A drone's flat centre frame has two 3 mm plates with 50 mm between them, and this part closes a plain side of it against stones and branches while tying the plates together. It fits a gap of 161.6 mm between two arm sockets. Taking the middle of the plates' straight edge as datum, each plate has two 3.4 mm holes, 24 mm to either side and 7.5 mm in from the edge. On two of the three plain sides, the 9.5 mm head of a landing-gear bolt also stands on the lower plate, inside the frame, with its middle 70 mm to one side and 16.9 mm in from the edge. Two people may lift the 49 kg aircraft by opposite sides, so about 240 N passes from one plate to the other here. It works in rain, and water may drain past it. 180 are needed a year.

The part has to join two parallel plates and fill the space between them, which is what a channel does. I saw it from 6061-T6 channel, 50 mm high with 12 mm flanges and 3 mm thick, then drill, tap and anodise it. Nothing needs bending or welding.

The length is 161 mm, which leaves 0.3 mm at each end, so the wall drops in between sockets that are already fixed. The web stands flush with the plates' edges. The bolt's head begins 16.9 − 4.75 = 12.1 mm in, only 0.1 mm past the lower flange, so a channel with wider flanges has to be filed back to 12 mm there. Under a 240 N lift it is loaded edge-on, over 161 × 3 = 483 mm², which is only 0.5 MPa. The flanges bend more: 240 N × 4.5 mm over about 40 mm of their length is 18 MPa.

Each flange has two M3 threads at the plates' holes. Six turns in 3 mm of metal suffice for two screws that share at most 240 N, and no nuts have to be reached inside the closed frame.

The part in build123d (millimetres):

```python
"""Side wall."""

from build123d import *

FRAME_H = 50
WALL_L, WALL_FLANGE, WALL_T, WALL_SCREW_IN, WALL_SCREW_Y = 161, 12, 3, 7.5, 24
BUTTON_YS = (-56, -26, 4)
BUTTON_Z = 7
BUTTON_D = 12
PORT_Y = 20
PORT_D = 6.2
X = Vector(1, 0, 0)
Z = Vector(0, 0, 1)
LOW = (Align.CENTER, Align.CENTER, Align.MIN)
CUT = Mode.SUBTRACT


def rod(at, along, d, length, mode=Mode.ADD):
    with Locations(Plane(at, z_dir=along)):
        Cylinder(d / 2, length, align=LOW, mode=mode)


def hole(at, along, d, depth, lead=0):
    """A flat-bottomed or through hole, with a lead-in chamfer if asked."""
    rod(at, along, d, depth, CUT)
    if lead:
        with Locations(Plane(at, z_dir=along)):
            Cone(d / 2 + lead, d / 2, lead, align=LOW, mode=CUT)


def block(x0, x1, y0, y1, z0, z1, mode=Mode.ADD):
    with Locations(((x0 + x1) / 2, (y0 + y1) / 2, (z0 + z1) / 2)):
        Box(abs(x1 - x0), abs(y1 - y0), abs(z1 - z0), mode=mode)


WALL_OPENINGS = {"plain": [], "button": [(y, BUTTON_Z, BUTTON_D + 0.2) for y in BUTTON_YS], "port": [(PORT_Y, 0, PORT_D)]}
kind = "plain"

with BuildPart() as wall:
    block(-WALL_FLANGE, 0, -WALL_L / 2, WALL_L / 2, -FRAME_H / 2, FRAME_H / 2)
    block(-WALL_FLANGE, -WALL_T, -WALL_L / 2, WALL_L / 2, WALL_T - FRAME_H / 2, FRAME_H / 2 - WALL_T, CUT)
    for side in (-1, 1):
        hole((-WALL_SCREW_IN, side * WALL_SCREW_Y, -FRAME_H / 2), Z, 3, FRAME_H)
    for y, z, d in WALL_OPENINGS[kind]:
        hole((0, y, z), -X, d, WALL_T)

result = wall.part
```
